On a robot, a touch screen's housing stands on a sloping plastic cover, 15 degrees from level. A seal is wanted between them. It also has to press the cover down, since nothing else clamps it there. Datum: the middle of the screen, y up the slope.
- Four feet of the housing, 9 mm across, pass through seal and cover at x ±68, y -45 and 30, and seat on a steel bracket. They leave a 2 mm gap between housing and cover.
- A cable opening, 24 mm across, lies at x 0, y -8.
- The housing's underside is 246 x 184 mm, with its middle at y 14. The bracket under the cover is 170 mm wide, and flat from y -67 to 49.
- Water and disinfectant may run down the cover; none should enter the holes.
- 200 a year.

The gap is fixed at 2 mm by the feet, so the seal has to be soft enough not to hold them off their seats. Closed-cell EPDM sponge, 3 mm thick, is squeezed by a third there. It presses the cover on the bracket, and its closed cells don't soak up water. It is cut flat from sheet.

One sheet, 170 x 104 mm, surrounds all five openings. It is as wide as the bracket, so the cover is backed under nearly all of the foam. The narrowest band, between a foot's hole and the edge, is 8.5 mm.

The foot holes are 11 mm, which leaves 1 mm round each foot. The foam then can't be trapped under a foot and upset the gap. The cable hole matches the 24 mm opening. Corners are rounded 8 mm.

The part in CadQuery (millimetres):

```python
"""Screen gasket."""

import cadquery as cq

SEAL_T = 3
FOOT_HOLE = 11
HOUSING_SCREWS = [(x, y) for x in (-68, 68) for y in (-45, 30)]
SCREEN_HOLE = 24
SCREEN_HOLE_Y = -8
BRACKET_W = 170

result = (
    cq.Workplane("XY")
    .center(0, SCREEN_HOLE_Y)
    .rect(BRACKET_W, 104)
    .extrude(SEAL_T)
    .edges("|Z")
    .fillet(8)
    .cut(cq.Workplane("XY").pushPoints(HOUSING_SCREWS).circle(FOOT_HOLE / 2).extrude(SEAL_T))
    .cut(cq.Workplane("XY").center(0, SCREEN_HOLE_Y).circle(SCREEN_HOLE / 2).extrude(SEAL_T))
)
```
